Hands alone must close and open the mouth of a fermenter with this part, 600 a year. The neck is 260 mm across, give or take 1%, with a right-hand ridge outside it: 7 mm high, 5 mm wide at the crest, 10° flanks, 12 mm pitch, rising one and a half turns from 25.5 to 7.5 mm below the rim. The rim is flat from 242 to 254 mm diameter. A hollow silicone arch, 9 mm wide and 4.5 mm high, sits on a 248 mm circle and is squeezed 0.6 mm against it; that takes about 10 N m. The seal must stay in the part when it is lifted off. The tank's roof begins 47 mm below the rim. Expect foam, wet hands and washing at 60 °C.

Black HDPE, injection moulded in one shot, with a top 3.5 mm thick.

The bore is 277 mm and the thread reaches in to 263 mm, so there is 1.5 mm of play a side. A neck 1% large still enters, and one 1% small keeps 4.1 mm of overlap.

A continuous inner thread would need an unscrewing core. Instead the thread is eight segments of 20°, spread over one turn, each formed through a window in the top. The windows lie outside the seal, so they open no way into the beer.

Two ribs 8.2 mm apart hold the 9 mm seal by pinching its feet. Without them it could drop into the tank.

The seal pushes up near the edge, so the top has an upright stiffening ring there round a shallow 8 mm dome. Sixteen ribs on the 40 mm skirt give wet hands a grip, and the skirt ends well clear of the roof.

The model, in CadQuery:

```python
"""Lid. z = 0 is the skirt's lower edge, and the neck's rim lies at z = 32.6 when the lid is shut.

RIM_Z, LID_Z and THREAD_Z are heights from the floor that the fermenter stands on.
"""

from math import cos, radians, sin, tan
import cadquery as cq

RIM_Z = 1560
NECK_R = 130
LID_R, LID_H, LID_EDGE, CROWN_R, CROWN_H = 143, 40, 4, 129, 6
LIP_W, LIP_H = 3, 4
RIBS, RIB_W, RIB_OUT, RIB_TOP = 16, 3, 2, 31
LID_WALL, DOME_H, DOME_FLAT = 3.5, 8, 30  # the crown is a stiffening ring round a shallow dome
SEAL_R = 124
SEAL_H = 4.5
SEAL_SQUEEZE = 0.6
KEEPER_H, KEEPER_T, SEAL_PINCH = 2.5, 1.5, 0.4  # two ribs hold the seal, and each presses one of its feet in
LID_Z = RIM_Z + SEAL_H - SEAL_SQUEEZE + LID_WALL - LID_H
PITCH, FLANK, NECK_TURNS, THREAD_START, THREAD_DROP = 12, 10, 1.5, -135, 7.5
RIDGE_H, NECK_CREST, LID_CREST = 7, 5, 2
THREAD_PLAY, FLANK_PLAY = 1.5, 0.1  # the play a side lets the neck come out 1% larger or smaller
SEGMENTS, SEGMENT_ARC, WINDOW_W = 8, 20, 7.8  # the lid's ridge is one turn, in segments
LID_BORE_R = NECK_R + RIDGE_H + THREAD_PLAY
THREAD_Z = RIM_Z - THREAD_DROP - NECK_TURNS * PITCH
LID_THREAD_Z = THREAD_Z - LID_Z - (NECK_CREST + LID_CREST) / 2 - (RIDGE_H - THREAD_PLAY) * tan(radians(FLANK)) - FLANK_PLAY
DRAFT = 1


def slope(angle):
    return tan(radians(angle))


def corner(x, y):
    return cq.selectors.NearestToPointSelector((x, y, 0))


def polar(r, angle):
    return r * cos(radians(angle)), r * sin(radians(angle))


def copies(places, body):
    return places.eachpoint(lambda place: body.val().moved(place))


SEGMENT_STARTS = [
    cq.Location((0, 0, LID_THREAD_Z + PITCH * k / SEGMENTS), (0, 0, 1), THREAD_START + 360 * k / SEGMENTS)
    for k in range(SEGMENTS)
]


def thread(foot_r, tip_r, tip_w, pitch, flank, turns, tip_round):
    """A trapezoid swept along a right-hand helix that starts at +x on z = 0."""
    foot = tip_w / 2 + abs(tip_r - foot_r) * slope(flank)
    section = (
        cq.Sketch()
        .polygon([(foot_r, -foot), (tip_r, -tip_w / 2), (tip_r, tip_w / 2), (foot_r, foot), (foot_r, -foot)])
        .vertices("<X")
        .fillet(tip_round)
        .reset()
    )
    path = cq.Workplane(obj=cq.Wire.makeHelix(pitch, pitch * turns, foot_r))
    return cq.Workplane("XZ").placeSketch(section).sweep(path, isFrenet=True)


def lid_window():
    # Each segment of the thread is moulded through a window above it, outside the seal, for want of an unscrewing core
    inner = LID_BORE_R - RIDGE_H - 0.1
    outer = inner + WINDOW_W
    return (
        cq.Workplane("XY", origin=(0, 0, PITCH * SEGMENT_ARC / 720))
        .moveTo(outer, 0)
        .threePointArc(polar(outer, SEGMENT_ARC / 2), polar(outer, SEGMENT_ARC))
        .tangentArcPoint(polar(inner, SEGMENT_ARC), relative=False)
        .threePointArc(polar(inner, SEGMENT_ARC / 2), (inner, 0))
        .tangentArcPoint((outer, 0), relative=False)
        .close()
        .extrude(LID_H, taper=-DRAFT * 0.6)
    )


lean, under = LID_H * slope(DRAFT / 2), LID_H - LID_WALL
eave, peak = SEAL_R - SEAL_H - 2 * KEEPER_T, LID_H + DOME_H
crown_lean, crown_top = CROWN_H * slope(4 * DRAFT), LID_H + CROWN_H
grip = SEAL_H - SEAL_PINCH

outline = [
    (0, peak - LID_WALL),
    (DOME_FLAT, peak - LID_WALL),
    (eave, under),
    (SEAL_R - grip - KEEPER_T, under),
    (SEAL_R - grip - KEEPER_T, under - KEEPER_H),
    (SEAL_R - grip, under - KEEPER_H),
    (SEAL_R - grip, under),
    (SEAL_R + grip, under),
    (SEAL_R + grip, under - KEEPER_H),
    (SEAL_R + grip + KEEPER_T, under - KEEPER_H),
    (SEAL_R + grip + KEEPER_T, under),
    (LID_BORE_R, under),
    (LID_BORE_R + under * slope(DRAFT), 0),
    (LID_R + LIP_W, 0),
    (LID_R + LIP_W - 0.5, LIP_H),
    (LID_R, LIP_H),
    (LID_R - lean, LID_H),
    (CROWN_R, LID_H),
    (CROWN_R - crown_lean, crown_top),
    (CROWN_R - LID_WALL + crown_lean, crown_top),
    (CROWN_R - LID_WALL, LID_H),
    (eave, LID_H),
    (DOME_FLAT, peak),
    (0, peak),
]
section = (
    cq.Sketch()
    .polygon(outline + outline[:1])
    .vertices(corner(LID_R, LID_H))
    .fillet(LID_EDGE)
    .reset()
    .vertices(corner(LID_R + LIP_W, LIP_H))
    .fillet(2)
    .reset()
    .vertices(corner(CROWN_R, crown_top))
    .chamfer(1.5)
    .reset()
)
lid = cq.Workplane("XZ").placeSketch(section).revolve(360, (0, 0, 0), (0, 1, 0))

rib = (
    cq.Workplane("XY", origin=(0, 0, LIP_H))
    .placeSketch(cq.Sketch().rect(2 * RIB_OUT, RIB_W).vertices().fillet(1).reset())
    .extrude(RIB_TOP - LIP_H, taper=DRAFT / 2)
)
ridge = thread(LID_BORE_R + 1, LID_BORE_R - RIDGE_H, LID_CREST, PITCH, FLANK, SEGMENT_ARC / 360, 1)
segments = cq.Workplane("XY").pushPoints(SEGMENT_STARTS)

result = (
    lid.union(copies(cq.Workplane("XY").polarArray(LID_R, 0, 360, RIBS), rib))
    .cut(copies(segments, lid_window()))
    .union(copies(segments, ridge))
)
```
